Sand core packs are lifted by pins in sockets in their ends, and the pins wear out. The socket is 29 mm wide at its mouth, narrows by 11 degrees a side and is 25 mm deep; its mouth lies 7 mm in front of the pin's holder, which has a flat face 31 mm across and an M12 stub 16 mm long. The pin swings in on an arc, for which the upper sockets have 3 mm of play under it and the lower ones 1 mm, and may have to carry 196 N alone. Make it replaceable without disturbing the holder, at 160 a year.

The pin copies the socket's taper, so the sand rests along its length instead of on an edge. From a 1 mm land of 31 mm diameter it narrows to 20 mm over 28 mm, which is 11 degrees a side. At 29 mm long it enters by 22 mm and stays 3 mm off the socket's floor. If one pin carries all 196 N, the pressure is about 196 / (22 × 24) = 0.4 MPa.

The tip has a 3 mm radius, since it arrives on an arc and may brush the sand. The upper tips dip up to 2.7 mm below the taper on their way in, which the 3 mm of play under them takes. The M12 thread is 19 mm deep, so the base meets the holder before the stub runs out of thread. About 5 mm of steel remains beyond the drill's point.

It is turned from C45, induction-hardened on the taper and blackened. It has no spanner flats, so a fitter needs padded grips to change it.

The part in OpenSCAD (millimetres):

```openscad
// Gripping pin. The wearing part. It bears on its seat at z = 0.

$fn = 96;
eps = 0.01;

TAP_DRILL = 10.2;
STUB_D = 12;
GRIP_D = 31;
GRIP_L = 29;
GRIP_TIP_D = 20;
GRIP_TIP_R = 3;
GRIP_LAND = 1;
GRIP_THREAD_L = 19;
GRIP_HOLE_L = 22;

// Revolves an outline of [diameter, length] about z.
module turned(points) {
    rotate_extrude()
        polygon([for (p = points) [p[0] / 2, p[1]]]);
}

// A blind thread that runs up from z = 0, with the drill's point.
module tapped_hole(d, drill, thread_l, hole_l) {
    point = drill / 2 / tan(70);
    turned([
        [0, -eps], [d, -eps], [d, thread_l], [drill, thread_l],
        [drill, hole_l], [0, hole_l + point]
    ]);
}

// The tapered grip, with its tip rounded between the flank and the end face.
module grip() {
    lean = atan((GRIP_D - GRIP_TIP_D) / 2 / (GRIP_L - GRIP_LAND));
    arc_x = GRIP_TIP_D / 2 - GRIP_TIP_R * tan((90 - lean) / 2);
    arc_z = GRIP_L - GRIP_TIP_R;
    steps = 24;
    tip = [for (i = [0:steps])
        let (a = lean + (90 - lean) * i / steps)
        [2 * (arc_x + GRIP_TIP_R * cos(a)), arc_z + GRIP_TIP_R * sin(a)]];
    turned(concat([[0, 0], [GRIP_D, 0], [GRIP_D, GRIP_LAND]], tip, [[0, GRIP_L]]));
}

difference() {
    grip();
    tapped_hole(STUB_D, TAP_DRILL, GRIP_THREAD_L, GRIP_HOLE_L);
}
```
